- The shell of a conveyor roller, one at each end of a flat belt. It must carry the belt's tension and keep the belt centred.
- Belt: 1150 mm wide, 2 mm thick, 3218 mm long, stretched 0.2 % (6.4 mm). It pulls each roller with about 3.7 kN, spread over its width.
- End discs: 75.9 mm diameter and 12 mm thick, welded in with their outer faces 4 mm inside the shell's ends. They carry the axles.
- Bearings: centres 1222 mm apart.
- Room: 1210 mm between the bearing blocks, but only 1187 mm between the sheet-metal nip guards, which stand in front of them beside the shell's ends.
- Speed: up to 90 rpm, all day.
- 400 a year.

Stiffness decides the section. With 3.7 kN spread over 1222 mm, a steel tube of 82 mm outside and 75 mm bore (I = 666,000 mm⁴) bows 0.6 mm. A 60 x 3 tube would bow 1.9 mm. Over two rollers and two runs that exceeds the belt's 6.4 mm stretch, and its middle would lose most of its tension. Stress is only about 35 MPa, so weldable S235 is enough.

The shell is 1180 mm long: 15 mm wider than the belt on each side, and 15 mm clear of each block. The nip guards are nearer: they leave 3.5 mm at each end, so the shell can't grow into the room before the blocks. Each end is bored to 76 mm for a depth of 16 mm. The disc stops on the shoulder, and 4 mm remain for the weld.

To centre the belt, the outside is straight over the middle 680 mm and falls by 0.4 mm on the radius over the last 250 mm at each end. I turn this crown after welding, so that it runs true to the journals.

The part in build123d (millimetres):

```python
"""Roller tube. Crowned after welding, true to the journals; each end has a seat for a disc."""

from build123d import *

ROLLER_D = 82
ROLLER_BORE = 75
ROLLER_L = 1180
CROWN, CROWN_L = 0.4, 250  # the radius falls by so much toward each end, to keep the belt in the middle
DISC_T = 12
DISC_IN = 4
DISC_SEAT = 76


def turned(*outline):
    """A solid of revolution about z, from (diameter, z) corners."""
    with BuildPart() as part:
        with BuildSketch(Plane.XZ):
            with BuildLine():
                Polyline(*[(d / 2, z) for d, z in outline], close=True)
            make_face()
        revolve(axis=Axis.Z)
    return part.part


end, floor = ROLLER_L / 2, ROLLER_L / 2 - DISC_IN - DISC_T
half = [(ROLLER_BORE, floor), (DISC_SEAT, floor), (DISC_SEAT, end), (ROLLER_D - 2 * CROWN, end), (ROLLER_D, end - CROWN_L)]

result = turned(*half, *[(d, -z) for d, z in reversed(half)])
```
